If a field robot ends up on its back, its two batteries must not fall against the lid; this part holds them down. They stand in a row, together 308 mm long, with 6.25 kg each. Take as datum the middle of the mounting plane, on which the part is fixed: two M5 threads start 3 mm below it, at 171 mm to each end. The battery tops are 150 mm above it, and a foam pad 4 mm thick goes between them and this part. Along both sides of the row stand terminals, 38 mm from the centre line and 18 mm across, which must stay clear. Walls stand 182 mm from the middle at each end. Upside down, the load is 123 N. 200 a year.

A bridge over both batteries needs only two screws, and with the lid off a battery change starts with those. It is one strip of 3 mm 5052-H32 with four bends; the toes are bent first, then the legs, while the brake can still reach them.

The strip is 44 mm wide, which leaves 7 mm to the terminals on each side. Inside, it spans 312 mm, so 2 mm remain at each end of the row. Its underside is 153 mm up: the 4 mm pad is squeezed to 3 and keeps the batteries from rattling.

Upside down, each battery presses with 61 N, centred 77 mm from its leg. That bends the middle with 4.7 N m over 66 mm³, or 71 MPa, against a yield of about 190. A hard landing isn't covered by this figure and needs a test.

The toes end 180 mm from the middle, 2 mm short of the walls.

The model, in build123d:

```python
"""Battery strap."""

from build123d import *

DOWN = (Align.CENTER, Align.CENTER, Align.MAX)
SIDES = (-1, 1)
CLEAR = {3: 3.4, 4: 4.5, 5: 5.5, 6: 6.6, 8: 9}
HULL_T = 3
FLOOR_Z = 130
FLOOR_TOP = FLOOR_Z + HULL_T
MODULE = (105, 150, 190)
MODULE_PITCH = (116, 158)
PAD, PAD_GAP = (44, 140, 4), 3
MODULE_Z = FLOOR_TOP + PAD_GAP
BATTERY_TRAY = (358, 360)
BATTERY_POSTS = [(i * MODULE_PITCH[0], s * 171) for i in (-1, 0, 1) for s in SIDES]
BATTERY_POST_H = 40  # height above the floor of the posts that hold the M5 threads
STRAP_T, STRAP_SPAN = 3, 312
STRAP_Z = FLOOR_TOP + BATTERY_POST_H + HULL_T
STRAP_H = MODULE_Z + MODULE[2] + PAD_GAP - STRAP_Z


def bore(d, depth):
    Cylinder(d / 2, depth, align=DOWN, mode=Mode.SUBTRACT)


def folded(outer, thickness, plane=Plane.YZ):
    """The section of a sheet whose one face follows these corners, the metal to their right; inner radius = thickness."""
    points = [Vector(p) for p in outer]
    ways = [(b - a).normalized() for a, b in zip(points, points[1:])]
    rights = [Vector(w.Y, -w.X) for w in ways]
    inner = [p + (a + b) * (thickness / (1 + a.dot(b))) for p, a, b in zip(points, [rights[0], *rights], [*rights, rights[-1]])]
    with BuildSketch(plane) as strip:
        with BuildLine():
            for line, hand in ((points, -1), (inner, 1)):
                radii = [thickness * (2 if a.cross(b).Z * hand > 0 else 1) for a, b in zip(ways, ways[1:])]
                FilletPolyline(*line, radius=radii)
            Line(points[0], inner[0])
            Line(points[-1], inner[-1])
        make_face()
    return strip.sketch


leg, toe = STRAP_SPAN / 2, BATTERY_TRAY[1] / 2
with BuildPart() as strap:
    extrude(folded([(toe, 0), (leg, 0), (leg, STRAP_H), (-leg, STRAP_H), (-leg, 0), (-toe, 0)], STRAP_T), amount=PAD[0] / 2, both=True)
    with Locations([(x, y, STRAP_T) for x, y in BATTERY_POSTS if x == 0]):
        bore(CLEAR[5], STRAP_T)

result = strap.part
```
